Holds the shoulder servo of a robot's arm on a turning plate.

- Datum: slew axis, plate's top face; x right, y forward.
- Plate: M4 threads at (±25, ±11). 4 mm dowels stand in the hub below and come up through the plate at (±33, 0), 2 above its top; their distance scatters by ±0.08.
- Four M4 cap screws at (±17, ±28.5) hold the plate to the hub. By them the arm lifts off together with cradle and plate, so they must stay free.
- Servo: 42 × 42 × 84, lying from x -39 to 45, axis at z 32. M3 threads in its front and rear faces at x -27 and 33, 15 above and below the axis. Two plugs, 10 wide and 5 high, stand out 8 from its rear face at x -17 and -3, z 36.
- The arm's free side runs on a pin with an M4 screw, which stands out to the left from x -45 on the servo's axis.
- Two spring posts are tied in by M4 screws at x ±50, z 23; their flanges' front faces are at y -23.
- The arm's fork, inner faces x ±48, nose radius 14, swings from 15° back to 80° forward.
- Loads: 10 N m about the servo's axis; 122 N from each spring.
- Wet; the arm must be exchangeable. 40 a year.

The cradle ties servo, pin and posts to one plate, so I fold them into a single piece: a channel round the servo with a tab at its left end. Mild steel of 2 mm is stiff enough and holds pressed-in nuts; it is laser-cut, bent and painted.

- The rear wall lies against the servo and places it. The front wall leaves 0.5, taken up by shims at the screws, so bending errors don't squeeze the case.
- The rear wall's ears reach x ±60 and carry nuts for the posts. They lie low and behind the fork's nose.
- The tab ends at x -45, 3 inside the fork, and holds the nut for the pin.
- Floor and servo are 9 apart, room for the M4 heads.
- Two round dowel holes of 4.02 would bear only ±0.02 of error in their distance. So the left hole is reamed, and the right one is a slot, 5 × 4.05, that only stops turning. Both are masked for painting, as a coat of 0.06 would narrow them by 0.12. Any cradle then fits any plate and hub.

CAD program (build123d, mm):

```python
"""Servo cradle. A channel round the shoulder servo, with a tab at its left end for the idler pin. Here the plate's top face lies at z 330, not at 0."""

from collections import namedtuple
from build123d import *

CLEAR = {2: 2.4, 2.5: 2.9, 3: 3.4, 4: 4.5, 5: 5.5, 6: 6.6, 8: 9}
CLINCH = {3: (4.2, 6.3, 1.5), 4: (5.4, 7.9, 2), 5: (6.4, 8.7, 2), 6: (8.7, 11, 4)}  # hole, body, height
SLIP = 0.02  # the play of a hub on its shaft, and of a pilot or dowel in its hole
PLAY = 0.5  # between folded pieces that nest; at their screws a slotted shim, picked to suit, takes it up
turret_z = 330
turret_dowels, turret_dowel = [(-33, 0), (33, 0)], (4, 16)
dowel_slot = (5, 4.05)  # length and width, in turret plate and cradle
cradle_feet = [(x, y) for x in (-25, 25) for y in (-11, 11)]
Horn = namedtuple("Horn", "d h boss pcd screws thread")
big_horn = Horn(26, 3, 10, 18, 6, 3)
big_w = 42
big_l = 84
big_side = (30, 15)
big_top = big_l / 2 + big_horn.h
shoulder_z = 362
yoke_in = 48
idler_gap = 3
shoulder_x, cradle_end = yoke_in - big_top, yoke_in - idler_gap
sheet_t = 2
post_bolt = (50, 353)
X, Y, Z = Vector(1, 0, 0), Vector(0, 1, 0), Vector(0, 0, 1)
CUT = Mode.SUBTRACT


def at_x(x):
    return Plane.YZ.offset(x)


def at_y(y):
    """Sketched in x and z; it extrudes toward -y."""
    return Plane.XZ.offset(-y)


def at_z(z):
    return Plane.XY.offset(z)


class Outline(BaseSketchObject):
    """A polygon; a third number rounds that corner."""

    def __init__(self, *corners, mode=Mode.ADD):
        face = Face(Wire.make_polygon([c[:2] for c in corners]))
        for u, v, r in (c for c in corners if len(c) > 2):
            face = face.fillet_2d(r, [face.vertices().sort_by_distance((u, v, 0))[0]])
        super().__init__(face, mode=mode)


def panel(u0, u1, v0, v1, r=0, mode=Mode.ADD):
    Outline(*[(u, v, r) if r else (u, v) for u, v in ((u0, v0), (u1, v0), (u1, v1), (u0, v1))], mode=mode)


def holes(d, spots, mode=CUT):
    with Locations(*spots):
        Circle(d / 2, mode=mode)


def bend(start, end, a, b, t, r=None):
    """A square bend along the outer corner from start to end, between flats that leave it toward a and b."""
    r = r or t
    with BuildSketch(Plane(origin=Vector(start) + (a + b) * (r + t), x_dir=-a, z_dir=a.cross(b))) as section:
        Circle(r + t)
        Circle(r, mode=CUT)
        Rectangle(r + t, r + t, align=Align.MIN, mode=Mode.INTERSECT)
    run = Vector(end) - Vector(start)
    extrude(section.sketch, amount=run.length, dir=run.normalized())


def dowel_seats():
    """The left dowel places a piece by a reamed hole. The right one only clocks it, in a milled slot that points at that hole."""
    holes(turret_dowel[0] + SLIP, turret_dowels[:1])
    with Locations(turret_dowels[1]):
        SlotOverall(*dowel_slot, mode=CUT)


def cradle_screws(rows):
    return [(shoulder_x + side * big_side[0], shoulder_z + row * big_side[1]) for side in (-1, 1) for row in rows]


t, rear, tab = sheet_t, big_w / 2 + sheet_t, 16
half, front, turn, (bolt_x, bolt_z) = cradle_end - 2 * t, rear + PLAY, turret_z + 2 * t, post_bolt
with BuildPart() as cradle:
    with BuildSketch(at_z(turret_z)):
        panel(-half, half, 2 * t - rear, front - 2 * t)
        holes(CLEAR[4], cradle_feet)
        dowel_seats()
    extrude(amount=t)
    for y, way in ((-rear, Y), (front, -Y)):
        bend((-half, y, turret_z), (half, y, turret_z), way, Z, t)
    with BuildSketch(at_y(front)):
        Outline((-half, turn), (half, turn), (half, shoulder_z + 20, 2), (-half, shoulder_z + 20, 2))
        holes(CLEAR[3], cradle_screws((-1, 1)))
    extrude(amount=t)
    with BuildSketch(at_y(-rear)):
        ear = [(half, turn), (half, bolt_z - 11), (bolt_x + 10, bolt_z - 11, 3), (bolt_x + 10, bolt_z + 9, 3), (half - 2, bolt_z + 9, 2), (half - 8, bolt_z + 1, 2)]
        Outline(*ear, *[(-x, *rest) for x, *rest in ear[::-1]])
        holes(CLEAR[3], cradle_screws((-1,)))
        holes(CLINCH[4][0], [(side * bolt_x, bolt_z) for side in (-1, 1)])
    extrude(amount=-t)
    bend((-cradle_end, -tab, turret_z), (-cradle_end, tab, turret_z), X, Z, t)
    with BuildSketch(at_x(-cradle_end)):
        Outline((-tab, turn), (tab, turn), (tab / 2, shoulder_z + 8, 7), (-tab / 2, shoulder_z + 8, 7))
        holes(CLINCH[4][0], [(0, shoulder_z)])
    extrude(amount=t)

result = cradle.part
```
